Please design the sliding member that turns a screw's rotation into the pull that bends a prosthetic thumb. One per hand, 1,000 a year.

All positions are along the screw axis from the motor's front face:
- Screw: M4 × 0.7, stainless, threaded from 3.3 to 18.5 mm. Its Ø5.6 collar ends at 2.2.
- Guide: a Ø6 bore up to 21 mm.
- Forked key, 1.2 mm thick, at 17.5 to 18.7, with 5.2 mm between its prongs, measured parallel to the link pin. It must stop rotation, and also stop the travel at the open end.
- Output: two links, 3.0 mm apart inside, on a Ø2 pin. The pin moves from 24.9 (thumb closed) to 35.4 (open).

Pull is up to 450 N, in grease, and the nut thread must not gall.

The part is nut, slider and link end in one. Free-cutting brass runs on a stainless screw without galling, and the whole part comes from bar.

The body is Ø5.94 in the Ø6 guide. From inner end to pin it measures 21.5 mm. Closed, the end stays 1.2 mm off the screw's collar. Open, 4.6 mm of screw is still in the thread.

Two flats, 5.0 mm across, slide in the key. They are 12.2 mm long; less the key's 1.2 mm, that allows 11 mm for the 10.6 mm stroke. Their square inner end is the open stop. Beside the thread the section is about 13 mm², so 450 N gives 34 MPa.

The outer end is a 2.8 mm tongue between the links. Beside the pin hole it keeps about 10.4 mm², or 43 MPa. The tapped hole stops 1 mm short of the tongue.

CAD program (CadQuery, mm):

```python
"""Thumb rod.

z runs along the screw axis from the rod's inner end toward the link pin, which lies along x.
That end is 3.4 mm from the motor's front face with the thumb closed, and 13.9 mm with it open.
"""

import cadquery as cq

SCREW_D = 4
ROD_D = 6
ROD_HOME = 3.4
THUMB_SCREW = 18.5
THUMB_ROD = 21.5
THUMB_FLATS = (3.4, 15.6)
ROD_FLAT = 2.5
LUG_Y = 1.4
PIN_D = 2

COARSE = {1.6: 0.35, 2: 0.4, 2.5: 0.45, 3: 0.5, 4: 0.7, 6: 1}


def bore(d, depth, tap, tap_depth):
    """The room that drills, reamers, taps and countersinks leave."""
    r, wide = d / 2, tap / 2
    full = depth - 0.6 * r
    points = [(0, -0.01), (wide, -0.01), (wide, tap_depth), (r, tap_depth), (r, full), (0, depth)]
    return cq.Workplane("XZ").polyline(points).close().revolve(360, (0, 0), (0, 1))


CLEVIS_DEPTH = 2.7
TONGUE_NOSE = (2.3, 1.2)


def rod_thread(screw):
    return bore(SCREW_D - COARSE[SCREW_D], screw - ROD_HOME + 2.7, SCREW_D, screw - ROD_HOME + 0.5)


def rod_blank(pin, screw, flats, nose, bevel):
    r, end = (ROD_D - 0.06) / 2, pin + nose
    sides = (
        cq.Workplane("XY", origin=(0, 0, flats[0]))
        .pushPoints([(ROD_FLAT + 0.5, 0), (-ROD_FLAT - 0.5, 0)])
        .rect(1, 6)
        .extrude(flats[1] - flats[0])
    )
    return (
        cq.Workplane("XZ")
        .polyline([(0, 0), (r - 0.3, 0), (r, 0.3), (r, end - bevel), (r - bevel, end), (0, end)])
        .close()
        .revolve(360, (0, 0), (0, 1))
        .cut(rod_thread(screw))
        .cut(sides)
    )


lugs = (
    cq.Workplane("XY", origin=(0, 0, THUMB_ROD - CLEVIS_DEPTH))
    .pushPoints([(LUG_Y + 1.5, 0), (-LUG_Y - 1.5, 0)])
    .rect(3, 8)
    .extrude(8)
)
pin_hole = cq.Workplane("YZ").center(0, THUMB_ROD).circle(PIN_D / 2).extrude(4, both=True)

result = rod_blank(THUMB_ROD, THUMB_SCREW, THUMB_FLATS, *TONGUE_NOSE).cut(lugs).cut(pin_hole)
```
